Every pivot of a robot arm is closed at each end by a flanged cap, and the welded fork under the flange varies in width by about half a millimetre either way. This part fills the gap of 0.5 to 1.5 mm that remains. The flange is 88 mm across, with a 50 mm sleeve through the middle and four M6 screws on a 70 mm circle at 45°; together they clamp with about 36 kN. Fertiliser dust and damp reach the joint. With 12 in a robot, 720 are used a year.

The gap is known only when the arm is together, so the answer is a flat ring picked by thickness. I draw it at 1 mm, the middle of the range, and the same outline is cut from thinner and thicker stock.

It covers the whole flange, 88 mm across, so the screws don't bend the cap over an edge. On that area 36 kN makes only 9 MPa. The bore is 50.6 mm, which clears the sleeve by 0.3 mm all round and leaves the centring to the cap. Four 6.6 mm holes pass the screws, with at least 5.7 mm of land on either side.

Stainless shim stock is rolled to close thickness and needs no coating, which would add to it. Laser cutting makes every thickness from one drawing.

CAD program (build123d, mm):

```python
"""Cap shim."""

import math
from build123d import *

CUT = Mode.SUBTRACT
CLEAR = {4: 4.5, 5: 5.5, 6: 6.6, 8: 9, 10: 11, 12: 13.5, 16: 17.5, 20: 22}


def polar(radius, degrees):
    return radius * math.cos(math.radians(degrees)), radius * math.sin(math.radians(degrees))


def circle_of(diameter, count, start=0):
    return [polar(diameter / 2, start + k * 360 / count) for k in range(count)]


SLEEVE_D = 50
SHIM = 1
CAP_D = 88
CAP_SCREWS = circle_of(70, 4, 45)


def pierce(points, diameter):
    """Round holes in the sketch that is being drawn."""
    with Locations(*points):
        Circle(diameter / 2, mode=CUT)


with BuildPart() as p:
    with BuildSketch():
        Circle(CAP_D / 2)
        Circle(SLEEVE_D / 2 + 0.3, mode=CUT)
        pierce(CAP_SCREWS, CLEAR[6])
    extrude(amount=SHIM)

result = p.part
```
